A servo turns the steered drive unit of a driverless truck through this part, 90° each way and all day long.
- Torque on the unit: 300 N m at peak. The servo's shaft stands 165 mm from the steering axis and must turn five times as fast; the mating pinion is cut to suit.
- It sits between the gearbox below (spigot 139.95 mm across, 3 mm high) and a slewing bearing's inner ring above (bore 146 mm), and centres one on the other.
- Six M8 bolts pass through on an 82 mm radius, every 48° from 60° to 300°.
- At 0° it carries a hardened 10 mm pin that meets the end stops on a 127 mm radius. The bearing's fixed outer ring, just above, has a radius of 120 mm.
- Grease, some dust.
- 150 a year.

A ratio of five over 165 mm gives pitch diameters of 275 and 55 mm. Module 2.5 makes that 110 and 22 teeth. At 300 N m the tooth force is 300 / 0.1375 = 2.2 kN; on a 20 mm face this bends a ring tooth with roughly 100 MPa, which 42CrMo4 takes easily.

Nearly half the teeth never mesh, but the hob cuts a full ring as readily as a sector, from a turned rolled ring.

The body does the centring. Its 140 mm bore drops over the gearbox's spigot, and a 145.95 mm collar, 3 mm high, enters the bearing. Six 9 mm holes pass the bolts. The stop pin is pressed into a hole on the 127 mm radius: it clears the bearing's outer ring by 2 mm and still leaves 2.4 mm of metal under the tooth roots.

CAD program (CadQuery, mm):

```python
"""Ring gear."""

import math
import cadquery as cq

SIDES = (-1, 1)
CLEAR = {3: 3.4, 4: 4.5, 5: 5.5, 6: 6.6, 8: 9, 10: 11}  # ISO 273 clearance holes
PLAY = 0.05  # running and slip fits, off the shaft
TIGHT = 0.02  # seats of dowels and outer bearing rings, off the hole
DOWEL = 10  # all stops are hardened dowels
MODULE = 2.5
RING_TEETH = 110
BACKLASH = 0.15
GEAR_LOW = 260
GEAR_W = 20
GEAR_TOP = GEAR_LOW + GEAR_W
GEAR_BORE = 140
SLEW_BORE = 146
STEER_STOP_R = 127


def polar(r, angle):
    return r * math.cos(math.radians(angle)), r * math.sin(math.radians(angle))


RING_BOLTS = [polar(82, a) for a in range(60, 301, 48)]


def spur(plane, teeth):
    """Involute teeth of 20 degrees, one on +x."""
    pitch, rack = MODULE * teeth / 2, math.radians(20)
    base, root, tip = pitch * math.cos(rack), pitch - 1.25 * MODULE, pitch + MODULE
    involute = lambda a: math.tan(a) - a
    half = lambda r: math.degrees((math.pi * MODULE / 2 - BACKLASH) / 2 / pitch + involute(rack) - involute(math.acos(min(base / r, 1))))
    step = 360 / teeth
    radii = [root + (tip - root) * f for f in (0, 0.1, 0.3, 0.6, 1)]
    profile = plane.moveTo(*polar(root, -half(root)))
    for mid in (k * step for k in range(teeth)):
        rise, fall = ([polar(r, mid + s * half(r)) for r in radii] for s in SIDES)
        profile = (
            profile.spline(rise[1:], includeCurrent=True)
            .threePointArc(polar(tip, mid), fall[-1])
            .spline(fall[-2::-1], includeCurrent=True)
            .threePointArc(polar(root, mid + step / 2), polar(root, mid + step - half(root)))
        )
    return profile.close()


def make_ring_gear():
    gear = spur(cq.Workplane("XY", origin=(0, 0, GEAR_LOW)), RING_TEETH).extrude(GEAR_W)
    top = cq.Workplane("XY", origin=(0, 0, GEAR_TOP))
    spigot = top.circle((SLEW_BORE - PLAY) / 2).extrude(3).faces(">Z").edges().chamfer(0.5)
    bore = (
        cq.Workplane("XZ")
        .polyline([
            (0, GEAR_LOW),
            (GEAR_BORE / 2 + 0.5, GEAR_LOW),
            (GEAR_BORE / 2, GEAR_LOW + 0.5),
            (GEAR_BORE / 2, GEAR_TOP + 3),
            (0, GEAR_TOP + 3),
        ])
        .close()
        .revolve(360, (0, 0, 0), (0, 1, 0))
    )
    bolts = top.pushPoints(RING_BOLTS).circle(CLEAR[8] / 2).extrude(-GEAR_W)
    stop = top.center(STEER_STOP_R, 0).circle((DOWEL - TIGHT) / 2).extrude(-GEAR_W)
    return gear.union(spigot).cut(bore).cut(bolts).cut(stop)


result = make_ring_gear()
```
